A spraying drone's arm folds 126° sideways. This part is the fixed half of its hinge. z runs outward from the socket tube's end along the arm's axis, x toward the fold.

- Socket: square tube, 35 mm inside and 40 outside, with 4.5 mm holes in top and bottom at z = -9 and -31, x = ±11.
- Pin: vertical, at x = 17, z = 30; 8 mm head, 6 mm shank, M6 x 0.75 end.
- Swinging half: a lug 10 mm high, centred on the axis, with a 2.5 mm washer on one side and 2.2 mm of springs on the other. When open, its round end, 49.9 mm across, rests at z = 30.
- A lock collar slides over both halves: M52 x 1.5 from z = 4 to 14.5, and a 50 mm bore from z = 18.
- The arm's 110 N m of lift passes through the collar, not the pin.
- Two 4.5 mm leads and a 3 mm one run along the axis.
- Wet, outdoors; 1600 a year.

Thread, collar seat and bore share one axis, so this is a turned part in 6061, milled afterwards for its square spigot and fork.

The collar bears on the round knuckle from z = 18 to 30. From z = 23.5 the cuts beside the pin leave only 32 mm of its width at top and bottom. Taking that width throughout, with 110 N m on 12 mm of length the edge pressure is 6 x 110,000 / (32 x 12²) = 143 MPa, against 276. The knuckle is 49.9 across, 0.1 under the collar's bore, so the collar slides on by hand.

The spigot is 34.8 square and 40 long, with corners turned to 47 mm, and has M4 threads under the socket's holes. A 54 mm shoulder meets the tube's end.

The fork is 15 mm wide: lug, washer, and 0.3 more than the springs need. Its cheeks are 4.5 mm thick. One is threaded for the pin, the other bored 8 mm for the head. Away from the pin the nose ends flat at z = 30, which stops the open arm. An 18 mm bore leaves the leads room to move as the arm folds.

CAD program (FreeCAD, mm):

```python
"""Hinge nose."""

import FreeCAD as App
import Part
from FreeCAD import Vector

NOSE_SCREWS = [(u, v) for u in (-9, -31) for v in (-11, 11)]
SPIGOT_L, SPIGOT_AF, SPIGOT_D = 40, 34.8, 47
SEAT_D, SEAT_L, KNUCKLE_D, PIVOT_U, PIVOT_V = 54, 2, 50, 30, 17
LOCK_D = 52
LOCK_U = (4.5, 13)
LOCK_RELIEF_D = 49.6
KNUCKLE_PLAY = 0.1
PIN_D = 6
PIN_HEAD = (8, 5.4)
LUG_R, LUG_W, LUG_GAP, LUG_TOP, RELIEF_V, RELIEF_R, RELIEF_L = 6.5, 10, 2.5, 12, 7.3, 2.6, 15.6
CABLE_BORE = 18


def turned(profile):
    """Revolves (radius, z) corners about the z axis."""
    points = [Vector(r, 0, z) for r, z in profile]
    face = Part.Face(Part.makePolygon(points + points[:1]))
    return face.revolve(Vector(0, 0, 0), Vector(0, 0, 1), 360)


def block(x, y, z, r=0):
    (x0, x1), (y0, y1), (z0, z1) = sorted(x), sorted(y), sorted(z)
    box = Part.makeBox(x1 - x0, y1 - y0, z1 - z0, Vector(x0, y0, z0))
    if r:
        box = box.makeFillet(r, [e for e in box.Edges if e.BoundBox.ZLength > 1])
    return box


def hole(x, z, d, y0, y1):
    return Part.makeCylinder(d / 2, abs(y1 - y0), Vector(x, min(y0, y1), z), Vector(0, 1, 0))


KNUCKLE_R = (KNUCKLE_D - KNUCKLE_PLAY) / 2
NOSE_PROFILE = [(SPIGOT_D / 2 - 1, -SPIGOT_L), (SPIGOT_D / 2, 1 - SPIGOT_L), (SPIGOT_D / 2, 0), (SEAT_D / 2, 0), (SEAT_D / 2, SEAT_L),
                (LOCK_RELIEF_D / 2, SEAT_L), (LOCK_RELIEF_D / 2, LOCK_U[0]), (LOCK_D / 2, LOCK_U[0]), (LOCK_D / 2, LOCK_U[1]), (KNUCKLE_R, LOCK_U[1] + 1),
                (KNUCKLE_R, PIVOT_U + LUG_R)]
NOSE_BORE = [(CABLE_BORE / 2, PIVOT_U + LUG_R), (CABLE_BORE / 2, 2 - SPIGOT_L), (CABLE_BORE / 2 + 2, -SPIGOT_L)]
PIN_LEAD = 0.3

far = KNUCKLE_D
half = SPIGOT_AF / 2
corners = Part.makeCylinder(far, SPIGOT_L, Vector(0, 0, -SPIGOT_L))
corners = corners.cut(block((-half, half), (-half, half), (-SPIGOT_L - 1, 1)))

nose = turned([*NOSE_PROFILE, *NOSE_BORE])
nose = nose.cut(corners)
nose = nose.cut(block((-far, PIVOT_V - LUG_R), (-far, far), (PIVOT_U, far)))  # the face that stops the open arm
nose = nose.cut(block((0, far), (-LUG_W / 2 - LUG_GAP, LUG_W / 2 + LUG_GAP), (PIVOT_U - RELIEF_L, far)))
for side in (-1, 1):
    nose = nose.cut(block((RELIEF_V, far), (side * LUG_TOP, side * far), (PIVOT_U - LUG_R, far), RELIEF_R))
nose = nose.cut(hole(PIVOT_V, PIVOT_U, PIN_D, -far, 0))
nose = nose.cut(hole(PIVOT_V, PIVOT_U, PIN_HEAD[0], 0, far))
mouth = PIN_HEAD[0] / 2 + PIN_LEAD
nose = nose.cut(Part.makeCone(0, mouth, mouth, Vector(PIVOT_V, LUG_TOP - mouth, PIVOT_U), Vector(0, 1, 0)))
for side in (-1, 1):
    for u, v in NOSE_SCREWS:
        nose = nose.cut(hole(v, u, 4, side * half, side * (half - 10)))

result = nose.removeSplitter()
Part.show(result)
```
